- Closes the underside of a glove's air distributor and carries its five hand valves.
- Datum: centre of the chamber, on the joint plane; X toward the valves, Z up.
- Distributor: an ABS cup, 9 mm (X) by 70 mm outside with 1.6 mm walls. Its rim has a 0.3 mm ridge for ultrasonic welding. An inlet boss reaches X = −6.5. The lowest air port starts 1.8 mm above the joint.
- Valves: barrels 9 mm in diameter at X = 15, Y = 0, ±15 and ±30, with their undersides on the joint plane.
- Below: a woven elastic 28 mm wide, running along X and centred on Y = 0, to be stitched on. It is sewn to the glove only at its ends, so that the distributor can shift 15 mm as the hand closes.
- Loads: 150 kPa in the chamber; 50 N straight down on any valve.
- Number needed: 20,000 a year.

The plate does two jobs: it seals the chamber and it stands under the valves, so that a push doesn't lever them out of their sockets. It therefore runs from the inlet boss at X = −6.5 to the barrels' front at X = 19.5, 26 × 70.6 mm. ABS matches the cup, as the weld requires.

It is 1.8 mm thick. A 50 N push spreads over a barrel's ring-shaped foot of about 35 mm², 1.4 MPa. On the outer valves, beyond the elastic, it also tips the plate, which needs a test. Air lifts the cup with 5.8 × 66.8 × 0.15 = 58 N, about 0.4 N per mm of weld.

A rib 1.8 mm high fits inside the cup with 0.1 mm a side at its foot and a chamfered edge. It locates the cup for welding and ends level with the lowest port.

Eight 1.2 mm stitch holes lie between the middle three valves, at Y = ±5.8 and ±9.2, where they meet the elastic. Eight more between the outer valves, at Y = ±20.8 and ±24.2, would miss its edge by 6 mm and hold nothing; sewn to the glove instead, they would stop the elastic's give. The tool parts at the upper face.

The model, in build123d:

```python
"""Distributor base. Shuts the chamber, which its rib locates for welding. The valves stand on it, which sets them upright
and takes a finger's push; it is tacked on between them"""

from build123d import *

CELLS = {"thumb": 4, "index": 6, "middle": 6, "ring": 6, "little": 5}
FLANGE_T = 1.2
LEAD_IN = 0.3
DRAFT = 1.5
PLAY = 0.2
LUER_L = 7.5
LUER_IN = 6
BARREL_D = 9
BARREL_H = 9
BOX_L = 9
BOX_W = 70
BOX_WALL = 1.6
BOX_R = 2.2
OUTLET_BOSS = 4.5
INLET_BOSS = 2
PORT_H, VALVE_PITCH = BARREL_H / 2, 15  # a shut lever clears its neighbour's stop rim
PLATE_T, STITCH_D, STITCH_L, STITCH_ROWS = 1.8, 1.2, 3.4, 7
OUTLETS = {digit: Pos(BOX_L / 2 + OUTLET_BOSS, (2 - k) * VALVE_PITCH, PORT_H) for k, digit in enumerate(CELLS)}
VALVE_NECK = BARREL_D / 2 + LUER_L - LUER_IN

stand = OUTLET_BOSS + VALVE_NECK + BARREL_D / 2
with BuildPart() as part:
    with BuildSketch():
        with Locations((-BOX_L / 2 - INLET_BOSS, 0)):
            RectangleRounded(INLET_BOSS + BOX_L + stand, BOX_W + 2 * LEAD_IN, BOX_R + LEAD_IN, align=(Align.MIN, Align.CENTER))
    extrude(amount=-PLATE_T, taper=DRAFT)
    with BuildSketch():
        RectangleRounded(BOX_L - 2 * BOX_WALL - PLAY, BOX_W - 2 * BOX_WALL - PLAY, PLATE_T)
        offset(amount=-FLANGE_T - PLAY, mode=Mode.SUBTRACT)
    extrude(amount=PLATE_T)
    chamfer(part.faces().sort_by(Axis.Z)[-1].outer_wire().edges(), LEAD_IN)
    with Locations((BOX_L / 2 + stand - STITCH_ROWS, 0)), GridLocations(STITCH_ROWS, VALVE_PITCH, 2, len(OUTLETS) - 3), GridLocations(0, STITCH_L, 1, 2):  # the outermost gaps lie beyond the elastic
        Hole(STITCH_D / 2)

result = part.part
```
